Background: a beacon in a mesh drum makes an underwater vehicle top-heavy, and lift is wanted inside the drum's foot. Heights are in mm above the drum's floor, radii from its axis.

- Give at least 85 g of lift in fresh water.
- Beacon: flange of radius 29, with screw heads up to 6.2; above it a stem of radius 12. Its sounding head starts at 31 and needs open water, with at least 5 free below it.
- Three hexagon pillars on radius 35, 120° apart, 7.8 across corners.
- Mesh: inner radius 43.6.
- Sleeves on the pillars hold the part down from above.
- It goes in from above, over beacon and pillars.
- Pressure 1 MPa; 2,000 a year.

Closed-cell PVC foam of 130 kg/m³ crushes at about 3 MPa, three times the pressure here, and cuts easily. I turn the ring from block and drill it for the pillars.

It fills the foot of the drum up to 25 mm, which leaves 6 mm of open water below the sounding head. The outer radius of 42.8 mm clears the mesh by 0.8 mm. Inside, the bore is stepped: 29.5 mm in radius for the lowest 6.5 mm, to cover the flange and its screw heads, then 12.5 mm round the stem. That step adds 41 cm³ of foam where a straight bore would leave water.

The ring holds 113 cm³, so it lifts 113 × (1 - 0.13) = 98 g in fresh water. Three 8 mm holes just pass the pillars' corners and keep it from turning. Its flat top gives the sleeves a seat.

CAD program (CadQuery, mm):

```python
"""Drum float. Lifts what the extras weigh in water, so that they neither sink nor capsize the vehicle."""

import math
import cadquery as cq

PILLAR_L = 50
PILLAR_R = 35
PILLAR_ANGLES = (60, 180, 300)
FLOAT_STOP = 25
FLOAT_R = 42.8


def polar(radius, angle):
    return (radius * math.cos(math.radians(angle)), radius * math.sin(math.radians(angle)))


DRUM_FLOAT = [(29.5, 0), (FLOAT_R, 0), (FLOAT_R, PILLAR_L - FLOAT_STOP), (12.5, PILLAR_L - FLOAT_STOP), (12.5, 6.5), (29.5, 6.5)]

holes = (
    cq.Workplane("XY", origin=(0, 0, -1))
    .pushPoints([polar(PILLAR_R, angle) for angle in PILLAR_ANGLES])
    .circle(8 / 2)
    .extrude(PILLAR_L - FLOAT_STOP + 2)
)

result = (
    cq.Workplane("XZ")
    .polyline(DRUM_FLOAT)
    .close()
    .revolve(360, (0, 0, 0), (0, 1, 0))
    .cut(holes)
)
```
